A printer's gantry slides up and down on one vertical guide in each of its two towers. Design that guide; 800 are needed a year. Heights are from the table.

- Three ball bushes for 8 mm shafting run on it between z = 195 and 358.
- Its foot sits in a bore of 8.03 mm from z = 110 to 122, locked by a set screw. Below is free room down to z = 86.
- Above it is the tower's roof: 2 mm steel, underside at z = 392, with a plain 5.2 mm hole on the guide's axis. The top must be moved sideways by up to 0.5 mm at assembly and then held fast. Only the roof's upper side is within reach.
- The gantry's overhang loads it with a couple of 0.9 N m; the nozzle is 78 mm ahead of the guide and 168 mm below the middle of the bushes.
- Thin oil, no washing.

Ball bushes need a hard, ground surface, so the guide is cut from stock 8 mm hardened shafting and chamfered 0.4 mm at both ends to spare the bushes.

It is 286 mm long, from z = 106 to the roof's underside, and stands out 4 mm below its lower seat. The upper end is tapped M4, 8 mm deep, in the shaft's soft core. A screw from above draws the end face against the roof. In the 5.2 mm hole that screw has 0.6 mm of play all round, so the top can settle where the bushes want it before it is tightened.

Stiffness is worst with the gantry up, where the bushes' middle lies 191 mm from the foot and 79 mm from the roof. The couple tilts the rod there by 900 × (191³ + 79³) / (3 × 210,000 × 201 × 270²) = 0.00073. The nozzle sinks by 78 × 0.00073 = 0.06 mm. It also swings back by 168 × 0.00073 = 0.123 mm, and the rod's bow adds 900 × 191 × 79 × (191 − 79) / (3 × 210,000 × 201 × 270) = 0.044 mm, which makes 0.17 mm. That is a fifth of a chocolate line 0.8 mm wide, and it comes on gradually as the gantry climbs, so one layer hardly shifts on the next.

CAD program (CadQuery, mm):

```python
"""Z rod. Its foot is at z = 0, which is 106 above the table."""

import cadquery as cq

PITCH = {2: 0.4, 2.5: 0.45, 3: 0.5, 4: 0.7}
LEAD_IN = 0.4  # chamfer at both ends of the rod
SHEET = 2
ROD_D = 8
HEIGHT = 400
CAP_T = 4
CAP_SPIGOT = 2
FRAME_TOP = HEIGHT - CAP_T - CAP_SPIGOT
Z_ROD_FROM = 106
Z_ROD_L = FRAME_TOP - SHEET - Z_ROD_FROM


def tap(points, thread, depth):
    """Blind tapped holes; the drill goes three pitches further."""
    return points.cboreHole(thread - PITCH[thread], thread, depth, depth + 3 * PITCH[thread])


def guide_rod(length):
    return cq.Workplane("XY").circle(ROD_D / 2).extrude(length).edges("%CIRCLE").chamfer(LEAD_IN)


rod = guide_rod(Z_ROD_L)
rod = tap(rod.faces(">Z").workplane(), 4, 8)  # a screw draws its end against the tower's roof

result = rod
```
